We need 100 crank pins a year for a slotting machine's ram drive. The pin slips over a 20 mm stud and is clamped with about 21 kN against the face of the crank disc, by an M20 nut and a washer 52 mm across. Under it the disc has a slot 30 mm wide, from which the stud rises. A connecting rod turns on the pin. It is 29.6 mm thick, lies 8.2 to 37.8 mm from the disc's face, and has a bronze bush with a 40 mm bore and an oil groove 5 mm wide round the middle of that bore. It must turn freely while the nut is tight. The rod's load is 3.2 kN, reversing at 120 turns a minute, with drip oil.

The clamping force has to pass through the pin and not through the rod. The journal is therefore 30 mm long, 0.4 mm more than the rod, and the washer stops on its end. At 39.95 mm it leaves 0.05 mm of play in the bush. The bush's oil groove, the pin's undercut and its lead-in leave 22.5 mm of the length bearing, so the pressure is 3,200 / (40 × 22.5) = 3.6 N/mm².

A plain 40 mm sleeve would rest on only 5 mm of disc at each side of the slot. A flange 60 mm across and 8 mm thick widens that to 15 mm, and also sets the rod off the disc.

It is turned from 42CrMo4 bar with a 20.1 mm bore for the stud. The journal is induction hardened and ground, since it runs against bronze with little oil. An undercut 2 mm wide at the flange lets the grinding wheel run out.

The part in CadQuery (millimetres):

```python
"""Crank pin.

z runs from the washer's end of the journal, at 0, to the disc's face, at 38.
DISC_Y and ROD_Y are places in the machine, measured from its front: the disc, and the room for the rod.
"""

import cadquery as cq

PIN_PLAY = 0.05
RELIEF_W, RELIEF_DEPTH = 2, 0.3  # undercuts at turned and ground shoulders
DISC_Y = (858, 908)
PIN_D = 40
ROD_Y = (820, 850)
STUD_D = 20
LEAD = 0.5

bore_r = (STUD_D + 0.1) / 2
pin_r = (PIN_D - PIN_PLAY) / 2
head_r = (PIN_D + 20) / 2
shoulder = ROD_Y[1] - ROD_Y[0]
length = DISC_Y[0] - ROD_Y[0]

# half section as (radius, z), with a lead-in at both ends and an undercut at the shoulder
profile = [
    (bore_r, 0),
    (pin_r - LEAD, 0),
    (pin_r, LEAD),
    (pin_r, shoulder - RELIEF_W),
    (pin_r - RELIEF_DEPTH, shoulder - RELIEF_W),
    (pin_r - RELIEF_DEPTH, shoulder),
    (head_r, shoulder),
    (head_r, length - LEAD),
    (head_r - LEAD, length),
    (bore_r, length),
]

result = cq.Workplane("XZ").polyline(profile).close().revolve(360, (0, 0, 0), (0, 1, 0))
```
